A 260 g camera looks past the robot's welding tool, and its aim mustn't wander. I need the arm that holds it.

Take the middle of the tool's post as zero, x sideways. The post is 20 mm wide and has a slot across its back, 16.2 mm high and 5 mm deep, with two M4 threads at x = -5 and 5 on the slot's centreline. The camera has two M4 threads at x = 72 and 90, at the same height. It sits in front of your part, and a 4 mm steel stay for the hose sits behind it, on the same two screws.

The hose pulls on the stay with up to 20 N downwards, 107 mm behind the slot's rear opening. It's damp out there. 400 robots a year.

All four screws lie on one line, so a straight bar will do: 6061-T6 flat bar, sawn to 116 mm, drilled with four 4.5 mm holes in a jig, and left bare, as the alloy stands the damp.

It's 16 mm high, to sit in the post's slot with 0.2 mm of play; the slot keeps it level within 0.6° (0.2 mm over the post's 20 mm) and the screws clamp it there. Calibrate the camera once all four screws are tight, and again whenever one has been loosened. It's 10 mm thick, so half of it stands out of the slot.

The hose sets the thickness, as its pull acts behind the bar and twists it. 20 N × 107 mm is 2.1 N m, which makes about 6 MPa and turns the camera's end by about 0.1°. Bending under the same load is a few hundredths of a millimetre at most. The bar runs from x = -18 to 98, with 8 mm beyond the last hole.

The model, in CadQuery:

```python
"""Camera bar. x and y count from the middle of the tool's post, z from the robot's flange face, 38 above the slot's centreline."""

import cadquery as cq

CLEARANCE = {3: 3.4, 4: 4.5, 5: 5.5, 6: 6.6, 8: 9, 10: 11, 12: 13.5, 16: 17.5}


def pair(pitch, y=0):
    return [(-pitch / 2, y), (pitch / 2, y)]


POST_DEEP, POST_SLOT_DEEP = 66, 5
BAR_START, BAR_END, BAR_Z, BAR_HIGH, BAR_THICK = -18, 98, -38, 16, 10
BAR_Y = POST_DEEP / 2 - POST_SLOT_DEEP
BAR_BOLTS = pair(10)
CAMERA_X = 78
CAMERA_BOLTS = [(CAMERA_X - 6, 0), (CAMERA_X + 12, 0)]
BOLT_SIZE = 4

bar = (
    cq.Workplane("XZ", origin=(0, BAR_Y, BAR_Z))
    .moveTo((BAR_START + BAR_END) / 2, 0)
    .rect(BAR_END - BAR_START, BAR_HIGH)
    .extrude(-BAR_THICK)
    .pushPoints(BAR_BOLTS + CAMERA_BOLTS)
    .circle(CLEARANCE[BOLT_SIZE] / 2)
    .cutBlind(-BAR_THICK)
)

result = bar
```
